Each plug takes one air line, 10 bar at most, across the joint of a hand-worked tool changer. There are eight per changer, so 4,000 a year.

It is fixed in an aluminium hub, 10.15 mm thick, in a 6.5 mm through hole. Take the hub's lower face as datum. Above the hub, a 6.0 mm bore in the robot body continues the line for 4.2 mm, with a 6.8 mm mouth; the hub moves away from it by up to 0.175 mm, and this end must stay tight. Below, at every tool change, the plug enters a socket: 10.8 mm mouth at −0.3, narrowing to 10.0 by −1.8, straight to −6.8, then a drill's cone from −7.3.

Neighbouring plugs are 11.6 mm apart, centre to centre. Keep at least 2.7 mm clear through the middle. Air pressure pushes the plug up against the hub.

Both ends move, so both seal radially with an O-ring in a groove. Below, a 7.5 × 1.5 ring sits in a 7.6 mm groove; in the 10 mm socket its cord is squeezed by 20 per cent. The groove lies 2 to 4 mm below the hub, past the socket's tapered mouth. Above, a 4 × 1.2 ring on a 5.8 mm spigot does the same in the 6 mm bore.

The stem is 6.53 mm, pressed 6 mm deep up to a shoulder. The air pushes it onto that shoulder, so the press fit only has to hold it against the lower ring's drag when the tool comes off.

The 9.7 mm body has a 2.5 mm round nose that finds the socket. The bore is 2.8 mm, which leaves 0.65 mm of wall under the upper groove. Stem, spigot and both grooves are turned in one chucking from 6061, so the rings run true to the stem.

CAD program (CadQuery, mm):

```python
"""Air plug."""

import cadquery as cq

EDGE = 0.3
LEAD_IN = 0.5
PLUG_D, PLUG_L, PLUG_NOSE = 9.7, 7.5, 2.5
PLUG_BORE = 2.8
GROOVE_D, GROOVE_AT, GROOVE_W = 7.6, 2, 2
STEM_D, STEM_L, STEM_PRESS = 6.5, 6, 0.03  # pressed into the hub up to the shoulder, against which the air pushes it
ROOT_D, ROOT_PLAY, ROOT_L = 6, 0.2, 3.7  # spigot that slides and seals in the robot body
ROOT_GROOVE_D, ROOT_GROOVE_AT, ROOT_GROOVE_W = 4.1, 1.2, 1.6
PLATE_T = 4
END_PLAY = 0.15
HUB_PROUD = 2.5
HUB_PILOT = 3.5  # the hub's upper end, which slides in a recess of the robot body
HUB_H = HUB_PROUD + PLATE_T + END_PLAY + HUB_PILOT


stem, spigot, top = STEM_D + STEM_PRESS, ROOT_D - ROOT_PLAY, HUB_H + ROOT_L
plug = (
    cq.Workplane("XZ")
    .polyline([
        (0, -PLUG_L), (PLUG_D / 2, -PLUG_L), (PLUG_D / 2, 0), (stem / 2, 0), (stem / 2, STEM_L),
        (spigot / 2, STEM_L + 2 * LEAD_IN), (spigot / 2, top), (0, top)])
    .close()
    .revolve(360, (0, 0), (0, 1))
    .faces("<Z").edges().fillet(PLUG_NOSE)
    .faces(">Z").edges().chamfer(EDGE)
)
for d, z, width in ((GROOVE_D, -GROOVE_AT - GROOVE_W, GROOVE_W), (ROOT_GROOVE_D, HUB_H + ROOT_GROOVE_AT, ROOT_GROOVE_W)):
    plug = plug.cut(cq.Workplane("XY", origin=(0, 0, z)).circle(PLUG_D).circle(d / 2).extrude(width))

result = plug.faces(">Z").workplane(origin=(0, 0, top)).hole(PLUG_BORE)
```
